Design the lengthwise rail of a riding simulator's pedestal, which fits between a front and a rear frame 888 mm apart. There are four in each machine, 160 a year: two at the outside hold a side panel and a floor pan, and two further in carry the main shaft's bearing blocks. From the rail's middle, the panel's M5 screws enter the outer face at 0 and 230 mm each way, and the pan's M5 screws enter the top 380 mm each way. The bearing block stands on a pad 50 mm wide, 275 mm behind the middle, and presses down with up to 2.6 kN, once a stride.

The inner pair sets the section. With the ends taken as free to turn, the block's load gives 2,600 x 169 x 719 / 888 = 356 N m. In a 50 x 50 x 5 tube (about 11,400 mm³) that is 31 MPa, low for S235 under a load that repeats every stride. The 50 mm width also matches the bearing pad.

The outer pair carries far less, but I use the same piece for all four. One saw stop and one drilling jig then serve the lot, at the price of some unused holes in the inner rails.

Each rail is sawn to 888 mm, with three M5 holes in the outer wall and two in the top. One side hole lies beside the bearing block, but at mid-height, where bending stress is low. It is welded between the frames and powder-coated with them.

The model, in OpenSCAD:

```openscad
// Pedestal rail.

$fn = 96;

eps = 0.01;

SIDES = [1, -1];
PEDESTAL_LENGTH = 1000;
PANEL = 6;
// frame tube
TUBE = 50;
TUBE_WALL = 5;
TUBE_CORNER = 7.5;
FRONT_POST_X = -PANEL - TUBE / 2;
REAR_POST_X = -PEDESTAL_LENGTH - FRONT_POST_X;
RAIL_LENGTH = FRONT_POST_X - REAR_POST_X - TUBE;
RAIL_SCREW_X = 230;
PAN_SCREW_X = 380;

// Hole down from the origin, open at both ends.
module drill(d, depth) {
    translate([0, 0, -depth - eps])
        cylinder(d = d, h = depth + 2 * eps);
}

module rounded_square(size, corner) {
    offset(r = corner)
        square(size - 2 * corner, center = true);
}

// Square tube along z, centred on the origin.
module tube(length, size = TUBE, wall = TUBE_WALL, corner = TUBE_CORNER) {
    linear_extrude(height = length, center = true)
        difference() {
            rounded_square(size, corner);
            rounded_square(size - 2 * wall, corner - wall);
        }
}

module rail() {
    difference() {
        rotate([90, 0, 90])
            tube(RAIL_LENGTH);

        for (i = [-1, 0, 1])
            translate([i * RAIL_SCREW_X, TUBE / 2, 0])
                rotate([-90, 0, 0])
                    drill(5, TUBE_WALL);

        for (s = SIDES)
            translate([s * PAN_SCREW_X, 0, TUBE / 2])
                drill(5, TUBE_WALL);
    }
}

rail();
```
